Under the lid of an engine oil tank, a plate closes the top of the strainer and keeps splashes from the vent. Heights are from the tank's rim joint.

- Strainer: upright cylinder, 110 mm inside, 111 mm outside; its top edge, at 5.4 mm, is pressed up with 40 N and must be centred.
- Lid: about 133.3 mm inside at height 6.5.
- Two return tubes, 10 mm bore, tangential and rising at 30°, cut off level at height 6.5, where each bore is an oval of 20 × 10 mm. Their centres are 59.5 mm out, 3.5 mm behind 320° and 50°. They discharge outside the strainer and pass on part of a 25 Nm torque.
- Turbo stem: 10.5 mm, radius 61.5, 140°.
- Suction tube: 14 mm, leaning 10°, radius 45.3 at height -2, 230°.
- Guide tube: 10 mm, on the axis.
- Oil falls from windows at radius 22; gas must rise inside and outside the strainer.
- Nothing over 1.5 mm thick may get from outside to inside.
- 3,000 a year.

The plate is a flanged dish of 0.6 mm stainless 304, drawn, then pierced and trimmed. It is welded to the lid and to every tube, so thin sheet is enough.

The dish is 109.5 mm across and 8.4 mm deep, and enters the strainer with 0.25 mm a side. The strainer's edge beds on the 1.2 mm radius under the flange, which centres it and shuts the gap. A 3 mm radius at the dish's bottom leads it in.

The flange, 133.2 mm across, fills the lid. Each return tube stands on it over an oval port of 22 × 9 mm. The ports are centred at radius 60.25, not 59.5, so that their inner edge clears the strainer. The turbo stem's hole breaks through the flange's edge and becomes a notch.

Gas outside the strainer rises through four slots of 20 × 1.2 mm, too narrow for debris. Inside, six 12 mm holes at radius 40 pass oil and gas, out of line with the windows.

CAD program (FreeCAD, mm):

```python
"""Inner plate."""

from math import cos, radians, sin, sqrt, tan
import FreeCAD as App
import Part
from FreeCAD import Vector

T = 1  # sheet of the tank and cap, and wall of the inner tubes
LIGHT = 0.6
SCREEN_T = 0.5
PLAY = 0.2
DOME_SLOPE = 15
SHOULDER_R = 64.5
SHOULDER_Z = 12.5
INNER_Z, INNER_TOP, INNER_ROUND, INNER_R = -2.5, 6.5, 3, 66.6
PORT_R, PORT_W, PORT_L = 60.25, 9, 22  # under each inlet tube, outside the screen
GAS_L, GAS_SLOTS = 20, 4  # in the flange, as narrow as the screen's slots: they vent the return side at any level
FILL_D, FILL_R, FILLS = 12, 40, 6  # out of line with the well's windows
TURBO_A = 140
TURBO_R = 61.5
TURBO_STEM_D = 10.5
OUTLET = dict(af=24, tube=14)
INLET_AS = (320, 50)
INLET_Z = 8.5
INLET_RISE = 30
OUTLET_A, OUTLET_R, OUTLET_LEAN = 230, 49, 10  # in line with the suction tube, which ends on the tank's axis
GUIDE_D = 10
SCREEN_D = 111
SEAT_PLAY, SEAT_ROUND = 0.25, 1.2  # each end of the screen slips over a step and beds on the radius at its foot
SLOT_W = 1.2

Z_AXIS = Vector(0, 0, 1)


def polar(r, angle):
    return r * cos(radians(angle)), r * sin(radians(angle))


def dome_z(r):
    """Height of the cover's underside on its cone."""
    return SHOULDER_Z + (SHOULDER_R - r) * tan(radians(DOME_SLOPE))


STEP_R = SCREEN_D / 2 - SCREEN_T - SEAT_PLAY
HEX_IN, HEX_UP = polar(OUTLET["af"] / sqrt(3), OUTLET_LEAN)  # the outlet's inner corner stands on the dome
OUTLET_Z = dome_z(OUTLET_R - HEX_IN) + T / cos(radians(DOME_SLOPE)) - HEX_UP
INLET_IN = (INLET_Z - INNER_TOP) / sin(radians(INLET_RISE))  # the tubes' mitred ends are pushed home on the inner plate's flange, and welded to it
SUCTION = App.Placement(Vector(), App.Rotation(Z_AXIS, OUTLET_A)) * App.Placement(
    Vector(OUTLET_R, 0, OUTLET_Z), App.Rotation(Vector(0, 1, 0), OUTLET_LEAN)
)


def prism(curves, height):
    """Upright prism on a closed outline."""
    wire = Part.Wire([c.toShape() for c in curves])
    return Part.Face(wire).extrude(Vector(0, 0, height))


def inner_ports():
    w, h = SLOT_W / 2, (GAS_L - SLOT_W) / 2
    a, b = Vector(PORT_R + w, h, 0), Vector(PORT_R - w, h, 0)
    c, d = Vector(PORT_R - w, -h, 0), Vector(PORT_R + w, -h, 0)
    slot = prism(
        [
            Part.Arc(a, Vector(PORT_R, h + w, 0), b),
            Part.LineSegment(b, c),
            Part.Arc(c, Vector(PORT_R, -h - w, 0), d),
            Part.LineSegment(d, a),
        ],
        INNER_TOP + 1,
    )
    centre = Vector(PORT_R, -INLET_IN * cos(radians(INLET_RISE)), 0)
    ellipse = Part.Ellipse(centre + Vector(0, PORT_L / 2, 0), centre - Vector(PORT_W / 2, 0, 0), centre)
    port = prism([ellipse], INNER_TOP + 1)
    gas_as = [TURBO_A + (i + 0.5) * 360 / GAS_SLOTS for i in range(GAS_SLOTS)]
    return [slot.rotated(Vector(), Z_AXIS, a) for a in gas_as] + [
        port.rotated(Vector(), Z_AXIS, a) for a in INLET_AS
    ]


def line(x1, z1, x2, z2):
    return Part.LineSegment(Vector(x1, 0, z1), Vector(x2, 0, z2))


def arc(x, z, r, start, end):
    """Arc about (x, z), from one angle to the other."""
    points = [polar(r, a) for a in (start, (start + end) / 2, end)]
    return Part.Arc(*[Vector(x + dx, 0, z + dz) for dx, dz in points])


def hole(d, x=0, y=0):
    return Part.makeCylinder(d / 2, INNER_TOP - INNER_Z + 2, Vector(x, y, INNER_Z - 1))


flange_z = INNER_TOP - LIGHT
round_x, round_z = STEP_R - INNER_ROUND, INNER_Z + INNER_ROUND
seat_x, seat_z = STEP_R + SEAT_ROUND, flange_z - SEAT_ROUND
profile = [
    line(0, INNER_Z, round_x, INNER_Z),
    arc(round_x, round_z, INNER_ROUND, -90, 0),
    line(STEP_R, round_z, STEP_R, seat_z),
    arc(seat_x, seat_z, SEAT_ROUND, 180, 90),
    line(seat_x, flange_z, INNER_R, flange_z),
    line(INNER_R, flange_z, INNER_R, INNER_TOP),
    line(INNER_R, INNER_TOP, seat_x, INNER_TOP),
    arc(seat_x, seat_z, SEAT_ROUND + LIGHT, 90, 180),
    line(STEP_R - LIGHT, seat_z, STEP_R - LIGHT, round_z),
    arc(round_x, round_z, INNER_ROUND - LIGHT, 0, -90),
    line(round_x, INNER_Z + LIGHT, 0, INNER_Z + LIGHT),
    line(0, INNER_Z + LIGHT, 0, INNER_Z),
]
wire = Part.Wire([c.toShape() for c in profile])
plate = Part.Face(wire).revolve(Vector(), Z_AXIS, 360)

holes = [hole(GUIDE_D + PLAY)]
for i in range(FILLS):
    holes.append(hole(FILL_D, *polar(FILL_R, OUTLET_A + (i + 0.5) * 360 / FILLS)))
holes.append(hole(TURBO_STEM_D + PLAY, *polar(TURBO_R, TURBO_A)))

suction_hole = Part.makeCylinder((OUTLET["tube"] + PLAY) / 2, 2 * OUTLET_Z, Vector(), Vector(0, 0, -1))
suction_hole.Placement = SUCTION

result = plate.cut(inner_ports() + holes + [suction_hole]).removeSplitter()
Part.show(result)
```
